- Carries the lower shaft bearing of a vacuum pump's motor, and leads oil that falls past the motor into that bearing.
- Datum: a downward-facing shelf in the motor sleeve, z = 0, up positive.
- Motor sleeve, aluminium: bore Ø112 above the shelf, Ø128 below it; six M4 threads in the shelf on Ø119.
- Bearing cup, steel: spigot Ø52.98, reaching up to z = 6; flange Ø74, which must seat at z = -8. Three M4 screws on Ø64 reach 9 mm above that face.
- A spring pushes the cup up with 530 N. The cup must stay on the shaft's axis.
- A cable plug hangs down to z = 8 over radius 47 to 57.
- The oil sump below must breathe to the motor space.
- Plate and sleeve may both warm by 60 K, in oil.
- Quantity: 500 a year.

The plate has to centre the bearing in an aluminium sleeve through 60 K of warming. A steel plate would lose 112 × 60 × 11×10⁻⁶ = 0.07 mm of fit, so I turn it from aluminium 6061. The Ø111.96 spigot then keeps its 0.04 mm of play. The steel cup loosens in its Ø53 seat instead, by 53 × 60 × 11×10⁻⁶ = 0.035 mm, from 0.02 to 0.055 mm of play; that is half of what a steel plate would lose in the sleeve. Spigot, dish and Ø53 bearing seat are cut in one chucking, so they share an axis.

An 8 mm flange lies under the shelf. The spring pushes cup, plate and shelf together face to face, so the 530 N doesn't pull on the screws.

The top is a shallow dish that falls 1.5 mm from rim to centre and ends level with the cup's top, so oil runs in to the bearing. At the rim it stands 7.5 mm above the shelf, 0.5 mm under the cable plug.

Four Ø8 holes on a Ø90 circle let the sump breathe; oil that meets them drops straight through. The three M4 threads for the cup are blind and 10 mm deep, enough for the 9 mm of screw.

The part in FreeCAD (millimetres):

```python
"""Bearing plate. Its dish leads the returning oil through the lower bearing; the holes let the sump breathe.

Here z = 0 is the flange's underside, 8 mm below the sleeve's shelf; up is positive.
"""

import math

import FreeCAD as App
import Part
from FreeCAD import Vector

BEARING_PLATE_T = 8
SUMP_R = 64
BEARING_SEAT_H, BEARING_PLATE_H = 14, 15.5
BEARING_PLATE_SCREWS, RETAINER_SCREWS, RETAINER_THREAD = (59.5, 6, 0), (32, 3, 30), 10
RETAINER_SPIGOT_D = 53
DRAINS = (45, 4, 30)
DRAIN_D = 8
STATOR_R = 55
METRIC = {3: (0.5, 3.4, 5.5, 2.5, 6.5), 4: (0.7, 4.5, 7, 3, 8), 5: (0.8, 5.5, 8.5, 4, 9), 6: (1, 6.6, 10, 5, 11), 8: (1.25, 9, 13, 6, 15)}


def pattern(holes, z=0):
    radius, count, first = holes
    angles = [math.radians(first + 360 * k / count) for k in range(count)]
    return [Vector(radius * math.cos(a), radius * math.sin(a), z) for a in angles]


def turned(points):
    """A solid of revolution about Z through (radius, height)."""
    corners = [Vector(r, 0, z) for r, z in points]
    face = Part.Face(Part.makePolygon(corners + corners[:1]))
    return face.revolve(Vector(0, 0, 0), Vector(0, 0, 1), 360)


def bore(places, d, depth):
    return [Part.makeCylinder(d / 2, depth, place) for place in places]


def tap(places, d, depth):
    pitch = METRIC[d][0]
    core, floor = round(d - pitch + 0.01, 1), depth + 2 * pitch
    tool = turned([(0, 0), (d / 2, 0), (d / 2, depth), (core / 2, depth), (core / 2, floor), (0, floor + 0.3 * core)])
    return [tool.translated(place) for place in places]


seat, spigot, rim, t, top = RETAINER_SPIGOT_D / 2, STATOR_R + 0.98, SUMP_R - 0.25, BEARING_PLATE_T, BEARING_PLATE_H  # H7/g6 in the sleeve
plate = turned([(seat + 0.5, 0), (rim, 0), (rim, t), (spigot, t), (spigot, top - 0.5), (spigot - 0.5, top), (spigot - 1.5, top), (seat, BEARING_SEAT_H), (seat, 0.5)])
holes = bore(pattern(DRAINS), DRAIN_D, top)
holes += bore(pattern(BEARING_PLATE_SCREWS), METRIC[4][1], t)
holes += tap(pattern(RETAINER_SCREWS), 4, RETAINER_THREAD)

result = plate.cut(holes)
Part.show(result)
```
